In a small servo's gear train, one pinion runs freely on a fixed, hardened 2 mm pin. It takes torque from a wheel mounted on it and drives the output gear. Distances run along the pin from the pinion's wheel end.

- Output gear: module 0.4, 42 teeth, shift −0.35, at 10.8 mm centres, spanning 2.5 to 6.3 mm
- Wheel: 2.1 mm thick, from 0.05 to 2.15 mm, root diameter 13.05 mm; its hole is yours to shape, and it must not slip or rock
- End faces: a bronze bush 0.15 mm beyond the wheel end, and a 3 mm thrust washer at 6.35 mm
- Ratio to the output gear: 3.5:1
- Stall torque: 0.62 N m, or about 257 N at the output teeth
- Greased; 20,000 a year
- The shop's smallest reamer is 2 mm, and it cannot grind a bore that small

A ratio of 3.5 to 42 teeth means 12 teeth here. Cut plainly, so few would be undercut; a shift of +0.35 avoids that and matches the output gear's −0.35.

I hob the pinion from 16MnCr5 bar and case-harden it for the 257 N tooth load. The 2.02 mm bore is reamed and leaves 1.03 mm of metal under the teeth. Its 0.02 mm of play allows for the little that it closes when the wheel is pressed on.

The wheel needs no key. Over the first 2.15 mm, the same teeth are turned down to 5.1 mm stubs, which press into a hole of matching shape. Their ground tips centre the wheel, and the full teeth behind them form its shoulder.

The length of 6.35 mm leaves the 0.15 mm of end play. At the plain end the teeth stand back by 0.1 mm, so only the smooth core rubs on the washer.

The model, in CadQuery:

```python
"""Third pinion."""

import math
import cadquery as cq

MODULE = 0.4
TEETH = 12
SHIFT = 0.35
ADDENDUM = 0.9
BACKLASH = 0.02
PRESSURE_ANGLE = 20

TIP_D = MODULE * (TEETH + 2 * (ADDENDUM + SHIFT))
ROOT_D = MODULE * (TEETH - 2.5 + 2 * SHIFT)

THIRD_L = 6.35
THIRD_STUB_D = 5.1
THIRD_STUB_L = 2.15
THIRD_BORE = 2.02
EDGE_BREAK = 0.1
SMALL_LEAD_IN = 0.2


def polar(r, degrees):
    return r * math.cos(math.radians(degrees)), r * math.sin(math.radians(degrees))


def teeth(outer, inner):
    """Outline of involute teeth between the diameters inner and outer, one of them on +X."""
    top, foot, pressure = outer / 2, inner / 2, math.radians(PRESSURE_ANGLE)
    pitch_d = MODULE * TEETH
    base = pitch_d / 2 * math.cos(pressure)
    thickness = MODULE * (math.pi / 2 + 2 * SHIFT * math.tan(pressure)) - BACKLASH

    def half(r):
        roll = math.acos(min(base / r, 1))
        return math.degrees(thickness / pitch_d + math.tan(pressure) - pressure - math.tan(roll) + roll)

    step = 360 / TEETH
    middle = (base + top) / 2
    outline = cq.Workplane("XY").moveTo(*polar(foot, -half(foot)))
    for at in (k * step for k in range(TEETH)):
        outline = (
            outline.lineTo(*polar(base, at - half(base)))
            .threePointArc(polar(middle, at - half(middle)), polar(top, at - half(top)))
            .threePointArc(polar(top, at), polar(top, at + half(top)))
            .threePointArc(polar(middle, at + half(middle)), polar(base, at + half(base)))
            .lineTo(*polar(foot, at + half(foot)))
            .threePointArc(polar(foot, at + step / 2), polar(foot, at + step - half(foot)))
        )
    return outline.close()


def turned(*profile):
    """A solid of revolution about Z from (diameter, z) corners."""
    return (
        cq.Workplane("XZ")
        .polyline([(d / 2, z) for d, z in profile])
        .close()
        .revolve(360, (0, 0, 0), (0, 1, 0))
    )


# The teeth stand back from the pinion's ends, so that only the core bears there.
core = ROOT_D - EDGE_BREAK
blank = turned(
    (THIRD_BORE, 0),
    (core, 0),
    (THIRD_STUB_D, SMALL_LEAD_IN),
    (THIRD_STUB_D, THIRD_STUB_L),
    (TIP_D, THIRD_STUB_L),
    (TIP_D, THIRD_L - EDGE_BREAK),
    (core, THIRD_L),
    (THIRD_BORE, THIRD_L),
)

result = teeth(TIP_D + EDGE_BREAK / 2, ROOT_D).extrude(THIRD_L).intersect(blank)
```
